At the rear of a machine's cabinet, one panel closes an opening 490 mm wide and 580 high, whose middle is 440 mm above the floor, and brings in mains and air. It has to carry a mains socket with an M20 thread, a main switch with a 22 mm head, an air regulator of 0.5 kg with two M4 screws 40 mm apart, a 25 mm grommet for the regulator's hoses and leads, and an M6 earth stud. The frame's slots run 20 mm behind the outer face, the panel must have earth contact with the frame, EN 60204-1 wants the switch's handle at least 0.6 m above the floor, and 60 panels are built a year.

A flat sheet this size would flap when the switch is turned, so the panel is a tray: 1.2 mm steel, laser-cut, with four flanges 30 mm deep. The flanges stiffen it and reach past the frame's slots. Two 6.6 mm holes in each side flange, 20 mm behind the face, let it be screwed on from inside.

It is 488.6 × 578.6 mm. The 0.7 mm left at each side takes toothed washers, which bite through the powder coat and earth it.

The switch sits 160 mm above the middle, which puts it at 600 mm, just the height that the standard asks for. The socket lies straight below it, so the lead between them runs straight. Regulator and grommet sit at one level, 90 mm apart. The earth stud's place stays masked from paint.

The part in build123d (millimetres):

```python
"""Inlet panel. It lies on its outer face (z = 0) with its middle at the origin: y is up in the machine, z runs into the cabinet, and x runs to the right as seen from inside."""

from functools import cache
from build123d import *

UP = Vector(0, 0, 1)
LEFT = Vector(-1, 0, 0)
BOTH = (-1, 1)


def grid(xs, ys, zs):
    """All points with these coordinates; each is a number or several."""
    xs, ys, zs = ([v] if isinstance(v, (int, float)) else v for v in (xs, ys, zs))
    return [(x, y, z) for x in xs for y in ys for z in zs]


def pair(half, middle=0):
    return (middle - half, middle + half)


CLEARANCE = {3: 3.4, 4: 4.5, 5: 5.5, 6: 6.6, 8: 9, 10: 11}
DRILL_POINT = 0.3  # height of a 118 degree point over its diameter
CLINCH = {4: (5.4, 7.9, 2), 6: (8.7, 11, 4)}  # self-clinching nuts: hole, body, height
TOOTHED_WASHER = (6.4, 11, 0.7)
WIDTH = 1100
BAR, HALF = 40, 20
UNDERSIDE = 110
CABINET_TOP = 770
SPAN_X = WIDTH - 2 * BAR
CABINET_H = CABINET_TOP - UNDERSIDE - 2 * BAR
HALF_BAY_W = (SPAN_X - BAR) / 2
SKIN, BEND_R = 1.2, 2
PANEL_T = 30
PANEL_SCREWS, PANEL_GAP = 200, TOOTHED_WASHER[2]  # toothed washers fill the gap at each side of a fixed panel, and earth it
CLINCH_HOLE, _, CLINCH_H = CLINCH[6]
INLETS = {"mains": (-120, -200), "air": (150, 40), "switch": (-120, 160), "earth": (-70, -130)}
REGULATOR_AT, REGULATOR_HOLES = (60, 40), pair(20)  # outside, on the inlet panel
BUTTON_HOLE = 22.3
WAY_D = 25


def facing(at, z, x=None):
    return Plane(at, x_dir=x, z_dir=z).location


def shape(points, plane=Plane.XY):
    """A sketch through points; a third number rounds that corner."""
    with BuildSketch(plane) as sketch:
        Polygon(*[p[:2] for p in points], align=None)
        for x, y, radius in (p for p in points if len(p) > 2):
            fillet(sketch.vertices().sort_by_distance((x, y, 0))[0], radius)
    return sketch.sketch


def turned(*points):
    """A body of revolution about z through (diameter, z) points."""
    return Solid.revolve(Face(Wire.make_polygon([(d / 2, 0, z) for d, z in points])), 360, Axis.Z)


def sink(section, way, spots):
    """Cuts a round hole of that section, (diameter, depth) points from its mouth, at each spot."""
    with Locations(*[facing(spot, way) for spot in spots]):
        add(turned((0, 0), *section, *([(0, section[-1][1])] if section[-1][0] else [])), mode=Mode.SUBTRACT)


def drill(d, depth, way, spots, blind=False):
    sink([(d, 0), (d, depth)] + [(0, depth + DRILL_POINT * d)] * blind, way, spots)


def channel(plane, width, height, t, legs=BOTH, bend=BEND_R):
    """The section of a sheet that lies on the plane's x axis, with a leg bent up at each end named."""
    def edge(inset, radius):
        ends = [[(side * (width / 2 - inset), inset, radius), (side * (width / 2 - inset), height)] if side in legs else [(side * width / 2, inset)] for side in BOTH]
        return ends[0][::-1] + ends[1]
    return shape(edge(0, bend + t) + edge(t, bend)[::-1], plane)


def tray(width, height, depth):
    """A sheet with its face on z = 0 and four flanges."""
    extrude(channel(Plane.XZ, width, depth, SKIN), height / 2 - BEND_R - SKIN, both=True)
    extrude(channel(Plane.YZ, height, depth, SKIN), width / 2 - BEND_R - SKIN, both=True)


def fixed_panel(opening):
    width = opening - 2 * PANEL_GAP
    tray(width, CABINET_H - 2 * PANEL_GAP, PANEL_T)
    for side in BOTH:
        drill(CLEARANCE[6], SKIN, LEFT * side, grid(side * width / 2, pair(PANEL_SCREWS), HALF))


def regulator_screws(z):
    return [(REGULATOR_AT[0] + x, REGULATOR_AT[1], z) for x in REGULATOR_HOLES]


@cache
def make_inlet_panel():
    with BuildPart() as part:
        fixed_panel(HALF_BAY_W)
        drill(CLINCH[4][0], SKIN, UP, regulator_screws(0))
        for name, d in (("mains", 20.5), ("air", WAY_D), ("switch", BUTTON_HOLE), ("earth", CLINCH_HOLE)):
            drill(d, SKIN, UP, [(*INLETS[name], 0)])
    return part.part


result = make_inlet_panel()
```
